This part holds a robot's power selector and its adaptor socket at the left rear of a round deck. The datum is the middle of the part's front face on the deck's top; x runs left and y rearward. The deck is 254 mm across, centred at (−53, −97), with M3 fixings at (−15, 10) and (3, 10). The selector has an M12 bush with a keyway 1.9 × 0.9 mm, and a case 29 × 19 mm that reaches 28 mm below its seat with its tags. Its lever must stand upright, in reach from above, and may be pushed with 10 N at its tip, 29.5 mm above the seat. The socket's 12 mm neck has flats 11 mm apart, and faces rearward. An Ethernet plug needs the space beyond x = −23, and a breadboard stands ahead of y = −23.5, from 50 mm up. Indoor use, six a year.

One control faces up and the other faces back, so a sheet folded into a Z carries both: foot to the rear, upright, and a shelf to the front. It is 2 mm aluminium, 42 mm wide, laser cut and folded twice.

The shelf's top lies 45 mm up. That leaves 15 mm under the selector's tags for wires, and stays below the breadboard. Selector and socket sit 20 mm apart sideways, so the tags pass beside the socket's nut.

The selector's hole has a key that enters the bush's keyway, and the socket's hole has two flats. Neither can turn when its nut is tightened.

A foot of full width would stick out more than 6 mm beyond the deck's round rim, so it is cut back to 29 mm.

A 10 N push at the lever's tip gives 10 × 71.5 = 715 N mm. Through the foot's holes the section is 14.8 mm³, so the stress is 48 MPa.

CAD program (build123d, mm):

```python
"""Rear panel. The foot stands on z = 0 and points rearward from the panel's front at y = 0."""

from build123d import *

CLEAR = {2: 2.2, 2.5: 2.9, 3: 3.4, 4: 4.5}
PANEL_W = 42
PANEL_H = 45
PANEL_T = 2
PANEL_R = 2
PANEL_CORNER = 2
PANEL_FOOT, PANEL_FOOT_W, PANEL_RELIEF, PANEL_SHELF = 15, 29, 6, 22.5  # a foot to the rear, a shelf to the front
PANEL_BOLT_XS, PANEL_BOLT_Y, PANEL_PLAY = (-15, 3), 10, 0.2
SELECTOR_X, SELECTOR_Y, JACK_X, JACK_Z = 8, -12.5, -12, 14  # the lever stands on the shelf, in reach from above
SELECTOR_D = 12
SELECTOR_KEYWAY = (0.9, 1.9)
JACK_D = 12
JACK_FLATS = 11


def selector_hole():
    """Its key lies in the bush's keyway, so that the switch can't turn."""
    deep, wide = SELECTOR_KEYWAY
    with BuildSketch() as hole:
        Circle((SELECTOR_D + PANEL_PLAY) / 2)
        with Locations((SELECTOR_D / 2 - deep + PANEL_PLAY / 2, 0)):
            Rectangle(2 * deep, wide - PANEL_PLAY, align=(Align.MIN, Align.CENTER), mode=Mode.SUBTRACT)
    return hole.sketch


def jack_neck(play=0):
    with BuildSketch() as neck:
        Circle((JACK_D + play) / 2)
        Rectangle(2 * JACK_D, JACK_FLATS + play, mode=Mode.INTERSECT)
    return neck.sketch


web, shelf = PANEL_T / 2, PANEL_H - PANEL_T / 2
with BuildPart() as panel:
    with BuildSketch(Plane.YZ):
        with BuildLine():
            FilletPolyline((-PANEL_SHELF, shelf), (web, shelf), (web, web), (PANEL_FOOT, web), radius=PANEL_R + PANEL_T / 2)
        trace(line_width=PANEL_T)
    extrude(amount=PANEL_W / 2, both=True)
    with Locations((PANEL_FOOT_W - PANEL_W / 2, 0)):
        Box(PANEL_W, PANEL_FOOT, PANEL_RELIEF, align=Align.MIN, mode=Mode.SUBTRACT)  # keeps the foot inside the deck's rim
    ends = panel.edges().filter_by(Axis.Z).group_by(Axis.Y)
    fillet(ends[0] + ends[-1] + [panel.edges().filter_by(Axis.Y).group_by(Axis.X)[-1].sort_by(Axis.Z)[0]], PANEL_CORNER)
    extrude(Pos(SELECTOR_X, SELECTOR_Y, PANEL_H) * selector_hole(), -PANEL_T, mode=Mode.SUBTRACT)
    extrude(Plane.XZ * Pos(JACK_X, JACK_Z) * jack_neck(PANEL_PLAY), -PANEL_T, mode=Mode.SUBTRACT)
    with Locations(*[(x, PANEL_BOLT_Y) for x in PANEL_BOLT_XS]):
        Hole(CLEAR[3] / 2)

result = panel.part
```
